Dishes ride on the open plastic trays of a delivery robot, and something has to keep them from sliding and rattling.

- Each tray has a flat recess, 410 x 499 mm, 4 mm deep, with corner radii of 47 mm. The front edge has a shallow notch in the middle, 32 mm deep, that the recess follows.
- The robot, when nearly empty, may brake at up to 5.1 m/s² in an emergency stop on a dry floor.
- Plates come hot from the kitchen, and soup gets spilt.
- Staff take the part out every day to wash it and put it back without tools.
- Some of the tray's rim should remain above it to hold back liquid.
- It touches crockery only, never loose food.
- A year's need is 8,000.

Grip, heat and daily washing point to silicone. At 5.1 m/s² a plate needs a friction of 5.1 / 9.81 = 0.52 to stay put. Dry silicone should give more; with soup on it this has to be tested.

The part is flat, so I cut it from sheet with a steel-rule die. The die costs little and follows the rounded outline and the notch as easily as a rectangle.

The sheet is 2 mm thick. That fills half of the recess and leaves a 2 mm rim above the pad against spills. The outline is 404 x 493 mm, which leaves 3 mm all round. Silicone grows by about 0.00025 of its length per kelvin, so a pad that comes from the wash 40 K warmer than the tray is 493 x 0.00025 x 40 = 4.9 mm longer. With a gap of 0.5 mm it would have only 1 mm to spare and buckle; with 3 mm it has 6 mm and drops in even when warm, and the rim still stops it from wandering further than that gap. It is laid in without adhesive and lifts out for washing. The notch also shows which way round it goes.

CAD program (CadQuery, mm):

```python
"""Tray pad."""

import math
import cadquery as cq

TRAY_W, TRAY_L, TRAY_R = 426, 515, 55
RIM_W = 8
NOTCH = (74, 55, 32)  # half width at the mouth and at the root, depth
PAD_T = 2
PAD_GAP = 3  # all round, as the pad comes warm from the wash and has grown


def tray_outline(inset):
    """Plan of a tray with its front notch, inset from the edge."""
    (mouth, root, deep), x, y = NOTCH, TRAY_W / 2 - inset, TRAY_L / 2 - inset
    shift = inset * math.tan(math.atan2(deep, mouth - root) / 2)
    half = [
        (root + shift, deep - y, 12 + inset),
        (mouth + shift, -y, 22 - inset),
        (x, -y, TRAY_R - inset),
        (x, y, TRAY_R - inset),
    ]
    corners = half + [(-a, b, r) for a, b, r in half[::-1]]
    points = [(a, b) for a, b, _ in corners]
    outline = cq.Sketch().polygon(points + points[:1])
    for a, b, r in corners:
        corner = cq.selectors.NearestToPointSelector((a, b, 0))
        outline = outline.reset().vertices(corner).fillet(r)
    return outline.reset()


pad = cq.Workplane("XY").placeSketch(tray_outline(RIM_W + PAD_GAP)).extrude(PAD_T)

result = pad
```
